This part lines the bore of a transformer's low-voltage foil winding and keeps it apart from the earthed core limb, against a test voltage of 3 kV AC. With the limb's axis as datum, the winding's bore is an oval of two half circles of radius 106 mm, centred 40 mm in front of and behind the axis, while the limb's stepped corners reach 101 mm from the same two centres and wedges 40 mm wide at front and rear and 60 mm wide at the sides bear on the part from the limb. The winding with its end rings is 540 mm high and is pressed from both ends by rings whose bore has a radius of 107 mm; the part works in oil beside copper at up to 105 °C, and 600 are needed a year.

The foil needs unbroken insulation toward the core, and a smooth wall for the wedges to push on. Paper wound on an oval mandrel gives both, with no open joint from foil to limb.

The outside follows the winding's bore at radius 106. A wall of 2 puts the inside at 104, which clears the limb's corners by 3, so the coil can be lowered over the stacked steel and then wedged. If the paper alone bore the whole test voltage, it would see 3 / 2 = 1.5 kV/mm.

The tube is 540 high, level with the winding's end rings, so it covers the foil's edges as well. The pressing rings have a bore 1 larger in radius and pass outside it, so the clamping force goes into the winding and not into this thin wall.

The part in CadQuery (millimetres):

```python
"""Core tube."""

import cadquery as cq

COIL_STRAIGHT = 40  # oval coils
TUBE_R = (104, 106)
COIL_H = 540

inside, outside = TUBE_R
height = COIL_H

tube = (
    cq.Workplane("XY")
    .slot2D(2 * COIL_STRAIGHT + 2 * outside, 2 * outside, 90)
    .slot2D(2 * COIL_STRAIGHT + 2 * inside, 2 * inside, 90)
    .extrude(height)
)

result = tube
```
